- Rear half of a portable instrument's fold-down screen, used outdoors; 1,500 a year.
- Datum: hinge axis at mid-width, y toward the viewer, z up.
- Front half meets it at y = 0: 126 wide, down to z = -100, with a barrel 14 across and 74 long on the axis.
- Eight 2.2 x 6.5 tapping screws enter the front half: x = ±10.5, ±28.5, ±58.5 at z = -12.5; ±58.5 at z = -95.5.
- LCD back: y = 1.5. Foam pads 20 x 60 x 1, centred at x = ±45.5, z = -51, are squeezed to 0.7.
- Hinge shafts: 4 mm square. Their steel arms fill x = ±33 to ±35 and reach z = -70, rear edge at y = -4.5.
- Circuit board: M2 at x = ±26, z = -35, seat at y = -1.8.
- A cable crosses the barrel within x = ±6 through 105° of swing. A fixed tongue on the instrument's deck shields it and reaches into the barrel there: with the screen upright it fills x = ±5, z = 1 to 3, and ends at y = -4.7.
- Hand load: 20 N at the lower edge.

This half has to push the LCD forward, take the hinge arms' force and close the case. Moulded PC-ABS gives the ribs, bosses and half barrel in one piece, with 2 mm walls.

Six ribs rise 5.3 from the floor to y = 0.8. That leaves the 0.7 the foam pads need, and the same ribs stiffen the floor against a hand. The arms lie on the floor at y = -4.5, and a short rib 0.1 from each stops it wandering inward.

The screw heads sit in recesses 4.5 deep, on 2 mm of plastic. A 6.5 mm screw then has 4.5 mm in the front half; with its head on the outer face it would barely reach the seam.

A lip 0.95 thick and 0.9 high enters the front half and locates the two. The barrel is cut away over 12 mm at its middle, so the cable stays free as the screen swings. Two bosses take M2 inserts for the circuit board.

The model, in FreeCAD:

```python
"""Display back."""

from math import cos, radians, sin, tan
import FreeCAD as App
import Part
from FreeCAD import Vector

SIDES = (1, -1)  # right, left
DRAFT = 1.0
WALL, ROOT_R = 2.0, 0.5  # of the moulding, and the blend where its walls meet the floor
PASSAGE = {2: 2.3, 2.2: 2.5, 2.9: 3.2}
SMALL_INSERT_D = 3.0
DISPLAY_X, DISPLAY_L, DISPLAY_T, BARREL_X, BARREL_R = 63.0, 100.0, 13.0, 37.0, 7.0
HINGE_SQUARE = 4.0
SLOT_X = 6.0
ARM_X = BARREL_X - WALL
ARM_T = 2.0
ARM_L = 70.0
LCD_H = 75.8
LCD_Y = 1.5
LCD_Z = -54.0
LCD_RAIL, LCD_RAIL_T, LCD_RAIL_GAP = LCD_Z + LCD_H / 2 + 0.15, 1.4, 10.0  # over the panel, open for the cable
LCD_RIBS = (37.5, 45.5, 53.5)
LCD_PAD_FITTED = 0.7
DISPLAY_SCREWS = [(s * x, z) for s in SIDES for x, z in ((10.5, -12.5), (28.5, -12.5), (58.5, -12.5), (58.5, -95.5))]
DISPLAY_BOARD_Y, DISPLAY_BOARD_SCREWS = -1.8, [(s * 26.0, -35.0) for s in SIDES]


def outline(x0, x1, z0, z1, y, radius=0):
    """A rectangular wire at this y, with its corners rounded if there is a radius."""
    if not radius:
        return Part.makePolygon([Vector(x0, y, z0), Vector(x1, y, z0), Vector(x1, y, z1), Vector(x0, y, z1), Vector(x0, y, z0)])
    arcs = []
    for x, z, start in (
        (x1 - radius, z0 + radius, -90),
        (x1 - radius, z1 - radius, 0),
        (x0 + radius, z1 - radius, 90),
        (x0 + radius, z0 + radius, 180),
    ):
        angles = [radians(start + turn) for turn in (0, 45, 90)]
        arcs.append([Vector(x + radius * cos(a), y, z + radius * sin(a)) for a in angles])
    edges = []
    for arc, following in zip(arcs, arcs[1:] + arcs[:1]):
        edges.append(Part.Arc(*arc).toShape())
        edges.append(Part.LineSegment(arc[2], following[0]).toShape())
    return Part.Wire(edges)


def prism(x0, x1, z0, z1, start, end, draft=0, radius=0):
    """A rectangle extruded along y, narrowing by draft from start to end."""
    x0, x1 = sorted((x0, x1))
    base = outline(x0, x1, z0, z1, start, radius)
    if not draft:
        return Part.Face(base).extrude(Vector(0, end - start, 0))
    by = abs(end - start) * tan(radians(draft))
    tip = outline(x0 + by, x1 - by, z0 + by, z1 - by, end, radius - by if radius else 0)
    return Part.makeLoft([base, tip], True, True)


def plan_prism(inset, start, end, draft=0):
    """The plan of the display, with every side moved inward, extruded along y."""
    return prism(inset - DISPLAY_X, DISPLAY_X - inset, inset - DISPLAY_L, -BARREL_R - 1 - inset, start, end, draft, 4.5 - inset)


def rounds(centres, d, start, end, draft=0):
    """Round bosses or holes along y: d at start, narrowing by draft."""
    length = abs(end - start)
    way = Vector(0, 1 if end > start else -1, 0)
    if not draft:
        return [Part.makeCylinder(d / 2, length, Vector(x, start, z), way) for x, z in centres]
    end_r = d / 2 - length * tan(radians(draft))
    return [Part.makeCone(d / 2, end_r, length, Vector(x, start, z), way) for x, z in centres]


def edges_at(shape, y):
    """The edges that lie at this y."""
    return [e for e in shape.Edges if abs(e.CenterOfMass.y - y) < 0.001]


def barrel_section(x0, x1, wall, low):
    """A length of the hinge barrel with its neck, or with a wall its hollow, drafted from the seam."""
    barrel = Part.makeCylinder(BARREL_R - wall, 140, Vector(-70, 0, 0), Vector(1, 0, 0))
    depth = DISPLAY_T / 2 - wall
    neck = Part.makeBox(140, depth, 1 - low, Vector(-70, -depth, low - 1))
    return barrel.fuse(neck).common(prism(x0, x1, low, 10, 0, -10, DRAFT))


def display_half():
    """The back half shell. It clamps the hinge arms against the front; a step joint locates the two."""
    lip = plan_prism(1.05, 0, 0.9)
    lip = lip.cut(plan_prism(WALL, -1, 2))
    lip = lip.cut(prism(-70, 70, LCD_RAIL - 1, 0, -1, 2))
    lip = lip.cut(rounds(DISPLAY_SCREWS, 12.2, -1, 2))

    p = plan_prism(0, 0, face, 2)
    p = p.makeFillet(1.2, edges_at(p, face))
    p = p.fuse(barrel_section(-BARREL_X, BARREL_X, 0, -11)).removeSplitter()
    cavity = plan_prism(WALL, 0, floor, 2)
    p = p.cut(cavity.makeFillet(ROOT_R, edges_at(cavity, floor)))
    p = p.cut(barrel_section(-SLOT_X - 0.5, SLOT_X + 0.5, WALL, -12))
    for s in SIDES:
        p = p.cut(barrel_section(s * (SLOT_X + 1.7), s * (ARM_X - ARM_T - WALL), WALL, -12))
        rail = prism(s * LCD_RAIL_GAP, s * (DISPLAY_X - 1), LCD_RAIL, LCD_RAIL + LCD_RAIL_T, floor, 0, 0.5)
        p = p.fuse(rail).removeSplitter()
        p = p.cut(barrel_section(s * (ARM_X - ARM_T - 0.1), s * (ARM_X + 0.1), WALL, LCD_RAIL - 1))
    # squares of the friction hinges
    p = p.cut(Part.makeBox(2 * BARREL_X, HINGE_SQUARE, HINGE_SQUARE, Vector(-BARREL_X, -HINGE_SQUARE / 2, -HINGE_SQUARE / 2)))
    # slot for the cable and the deck's tongue
    p = p.cut(Part.makeBox(2 * SLOT_X, 9, 13, Vector(-SLOT_X, -9, -4)))
    p = p.fuse(rounds(DISPLAY_SCREWS, 6.8, floor, 0, DRAFT)).removeSplitter()
    return p.fuse(lip.Solids).removeSplitter()


face, top = -DISPLAY_T / 2, LCD_Z + LCD_H / 2
floor = face + WALL

p = display_half()
p = p.cut(rounds(DISPLAY_SCREWS, PASSAGE[2.2], face, 0))
p = p.cut(rounds(DISPLAY_SCREWS, 4.6, face, -WALL, DRAFT))

ribs = []
for x in (s * x for s in SIDES for x in LCD_RIBS):  # ribs that stiffen the display and hold the LCD against the bezel
    rib = [
        (floor, top + 1),
        (-0.1, top + 1),
        (-0.1, top - 0.3),
        (LCD_Y - LCD_PAD_FITTED, top - 2),
        (LCD_Y - LCD_PAD_FITTED, top - LCD_H + 8),
        (floor, top - LCD_H + 2),
    ]
    profile = Part.makePolygon([Vector(x - 2, y, z) for y, z in rib + rib[:1]])
    side_view = Part.Face(profile).extrude(Vector(4, 0, 0))
    ribs.append(side_view.common(prism(x - 0.7, x + 0.7, LCD_Z - 50, LCD_Z + 50, floor, LCD_Y, 0.5)))
p = p.fuse(ribs).removeSplitter()

guides = []  # guide the arms
for s in SIDES:
    x, z = s * (ARM_X - ARM_T - 0.8), 12 - ARM_L
    guides.append(prism(x - 0.7, x + 0.7, z - 4, z + 4, floor, -1.5, 0.5))
p = p.fuse(guides).removeSplitter()

p = p.fuse(rounds(DISPLAY_BOARD_SCREWS, 6.2, floor, DISPLAY_BOARD_Y, DRAFT)).removeSplitter()
p = p.cut(rounds(DISPLAY_BOARD_SCREWS, SMALL_INSERT_D, DISPLAY_BOARD_Y, face + 1.1))

result = p.removeSplitter()
Part.show(result)
```
